One rod ties a breaker's three toggles to their yoke, and its end is what the drive's cam pushes up and down.

Datum is the breaker's middle plane; the cam's shaft is 77 mm from it. The yoke's two arms stand from 29.5 to 31 mm on each side and have 4 mm holes. The toggles have 4.15 mm holes, at 0 and ±18 mm.

On the cam side, the contact must stay centred 53 mm out. The cam is laid out for a contact radius of 2 mm and clears it by only 0.2 mm. On the other side the rod ends 37 mm out, where it lifts an indicator flag and then holds it aside with its end face. It must keep its place lengthwise.

The cam slides on the end under load. In the worst case, 4 N m by hand, an estimate, it pushes across the rod with 4/0.0232 = 172 N. The switch makes 3,000 transfers, and we build 40,000 rods a year.

The cam end overhangs the yoke, and that sets material and heat treatment. From the arm's outer face to the contact it is 53 - 31 = 22 mm. At 172 N a rod 3.95 mm thick sees 172 × 22/6.05 mm³ = 625 MPa. So it is of C45, hardened and tempered to 45 HRC, which also resists wear where the cam slides. It is zinc plated and, within four hours, baked at 200 °C for 16 hours, because hydrogen from the plating bath can crack steel this hard. The tempering was hotter, so the rod keeps its 45 HRC.

The cam end is a half ball with the rod's own radius. Whatever the cam's angle, the contact stays centred 53 mm out.

Two E-clips hold the rod lengthwise, one on each side of the outer arm. Their grooves are 3.2 mm in diameter. Beside the arm next to the cam, such a groove would raise the stress to almost double, 172 × 22/3.22 mm³ = 1,175 MPa, so there is none.

The header forms the ball and the chamfer at the plain end, and the grooves are rolled. The rod is 92 mm long and can roll in its holes.

CAD program (CadQuery, mm):

```python
"""Yoke rod. Ties the three toggles to the yoke; its ball end reaches the cam."""

import cadquery as cq

LEAD_IN = 0.4  # chamfer on shafts and bores
FIBRE_T = 0.8  # sheet for arc chutes and insulation
PITCH = 18
BREAKER_X = 77
BREAKER_W = 3 * PITCH
CHEEK_T = 1.5
CHEEK_X = BREAKER_W / 2 + FIBRE_T
YOKE_T = 1.5
YOKE_IN = CHEEK_X + CHEEK_T + 0.2
YOKE_OUT = YOKE_IN + YOKE_T
ROD_D = 4
ROD_TIP = 24
ROD_END = 114
CLIP_T = 0.6
ROD_PLAY = 0.05
ROD_GROOVE = 3.2
CLIP_GROOVE = CLIP_T + 0.05
ROD_CLIPS = (-YOKE_OUT - 0.35, 0.35 - YOKE_IN)


def clip_groove(d, middle):
    """The seat of a DIN 6799 clip, beside an arm of the yoke."""
    return (
        cq.Workplane("XY", origin=(0, 0, middle))
        .circle(d)
        .circle(d / 2)
        .extrude(CLIP_GROOVE / 2, both=True)
    )


r, tip, end = (ROD_D - ROD_PLAY) / 2, BREAKER_X - ROD_TIP, BREAKER_X - ROD_END
part = (
    cq.Workplane("XZ")
    .moveTo(0, end)
    .lineTo(r - LEAD_IN, end)
    .lineTo(r, end + LEAD_IN)
    .lineTo(r, tip)
    .tangentArcPoint((0, tip + r), relative=False)
    .close()
    .revolve(360, (0, 0), (0, 1))
)
for middle in ROD_CLIPS:
    part = part.cut(clip_groove(ROD_GROOVE, middle))

result = part
```
